- Clamps a centrifuge rotor on its motor cone, and pushes it off again.
- Datum: top of the 16 mm washer it presses on. The shaft's M8 x 1.25 tip reaches 10.9 mm above this when clamped.
- It lives in a 16.4 mm chamber. A fixed collar closes the chamber 11 mm above the washer, with a 13.2 mm bore; the collar's top is at 17.4 mm.
- The nut must rise 8 mm freely, then push up on the collar.
- It is spun by fingers above the collar and tightened with a 6 mm hexagon key, to 8 N m at most.
- Raised, it must stay below the rotor's top, 45.9 mm above the washer.
- Water, detergent, ethanol. 400 a year.

Clamping and pushing off call for a flange with two working faces. It is 16 mm across and 3 mm thick, which leaves the 8 mm of free rise under the collar. The 13 mm sleeve passes through the collar's bore, so the flange overlaps the collar by 1.4 mm all round.

At 8 N m the thread gives about 8 / (0.2 x 0.008) = 5 kN. Round the sleeve the flange has 122 mm² in shear, so 41 MPa.

The sleeve is 37 mm high. Its top stands nearly 20 mm above the collar for the fingers and, fully raised, stays 0.9 mm below the rotor's top. Eight shallow flutes give grip.

It is turned from stainless 316, which bears the cleaning. The thread is tapped 14 mm deep, more than the shaft tip enters. The hole runs right through, so that chips from broaching the 6 mm socket can fall out.

The part in CadQuery (millimetres):

```python
"""Rotor nut. Built from the face that bears on the washer."""

from math import cos, radians, tan
import cadquery as cq

M8 = 8
M8_CORE_D = 6.8
EDGE = 0.5
SLEEVE_D, SLEEVE_H = 13, 37
SLEEVE_FLANGE_D, SLEEVE_FLANGE_T = 16, 3
SLEEVE_TAP_L, SLEEVE_DRILL_L = 14, 20
FLUTES, FLUTE_D, FLUTE_DEPTH, FLUTE_L, FLUTE_LAND = 8, 6, 0.7, 15, 2
SOCKET_AF, SOCKET_L = 6, 8  # for a hexagon key

r, core = SLEEVE_D / 2, M8_CORE_D / 2
sleeve = (
    cq.Workplane("XZ")
    .polyline([
        (M8 / 2, 0),
        (SLEEVE_FLANGE_D / 2, 0),
        (SLEEVE_FLANGE_D / 2, SLEEVE_FLANGE_T),
        (r, SLEEVE_FLANGE_T),
        (r, SLEEVE_H - EDGE),
        (r - EDGE, SLEEVE_H),
        (SOCKET_AF / 2, SLEEVE_H),
        (SOCKET_AF / 2, SLEEVE_DRILL_L + (core - SOCKET_AF / 2) * tan(radians(20))),
        (core, SLEEVE_DRILL_L),
        (core, SLEEVE_TAP_L),
        (M8 / 2, SLEEVE_TAP_L),
    ])
    .close()
    .revolve(360, (0, 0, 0), (0, 1, 0))
)

flutes = (
    cq.Workplane("XY")
    .workplane(offset=SLEEVE_H - FLUTE_LAND)
    .polarArray(r + FLUTE_D / 2 - FLUTE_DEPTH, 0, 360, FLUTES)
    .circle(FLUTE_D / 2)
    .extrude(-FLUTE_L)
)

socket = (
    cq.Workplane("XY")
    .workplane(offset=SLEEVE_H)
    .polygon(6, SOCKET_AF / cos(radians(30)))
    .extrude(-SOCKET_L)
)

result = sleeve.cut(flutes).cut(socket)
```
